- Foot of the bracket that carries the lift motor and its pinion on a gantry carriage.
- On top stands an upright plate, 220 mm wide and 20 mm thick, with two ribs running 175 mm back from its rear face.
- The pinion meshes 82 mm in front of that rear face and is pushed up or down with up to 10.3 kN.
- Below is a flat steel deck, 24 mm thick, free to be threaded.
- The whole bracket must shift by 1 mm either way along the upright's width to set the tooth mesh.
- Quantity: 12 a year.

Upright and ribs together are 195 mm deep, so a base 210 mm deep leaves 7 to 8 mm at each end for welds. It is 300 mm wide, so that four M16 screws can stand outside the 220 mm upright, at 130 mm from the middle, with room for their heads.

The worst case is the pinion being pushed up. The bracket then tips about its rear edge, 183 mm behind the upright's rear face. The front pair of screws, 175 mm from that edge, holds 10.3 kN x 265 / 175 = 15.6 kN, or 7.8 kN each, which is light work for M16.

The holes are 18.5 mm, which gives 1.25 mm of shift each way for setting the mesh.

S355 plate, laser cut. After welding, 0.5 mm is ground off the underside, square to the upright, so 19.5 mm remains and the pinion stands true to its rack.

CAD program (FreeCAD, mm):

```python
"""Lift base."""

import FreeCAD as App
import Part
from FreeCAD import Vector

BOTH = (-1, 1)


def grid(dx, dy, x=0, y=0):
    """The four corners of a hole pattern."""
    return [(x + i * dx / 2, y + j * dy / 2) for i in BOTH for j in BOTH]


WIDE_CLEAR = {10: 12.5, 12: 14.5, 16: 18.5}  # where jack screws shift a drive
SEAT_STOCK = 0.5  # ground off the joint faces of plates after welding
LIFT_BASE = (210, 300, 20 - SEAT_STOCK)
LIFT_BASE_SCREWS = grid(140, 260)


def drill(plate, d, spots):
    """Holes at spots on a plate, right through."""
    length = plate.BoundBox.ZLength + 2
    return plate.cut([Part.makeCylinder(d / 2, length, Vector(x, y, -1)) for x, y in spots])


def drilled_plate(size, *patterns, corner=6):
    """A rectangular plate with round corners and patterns of (diameter, spots)."""
    plate = Part.makeBox(*size, Vector(-size[0] / 2, -size[1] / 2, 0))
    plate = plate.makeFillet(corner, [e for e in plate.Edges if e.BoundBox.ZLength > size[2] / 2])
    for d, spots in patterns:
        plate = drill(plate, d, spots)
    return plate


result = drilled_plate(LIFT_BASE, (WIDE_CLEAR[16], LIFT_BASE_SCREWS))
Part.show(result)
```
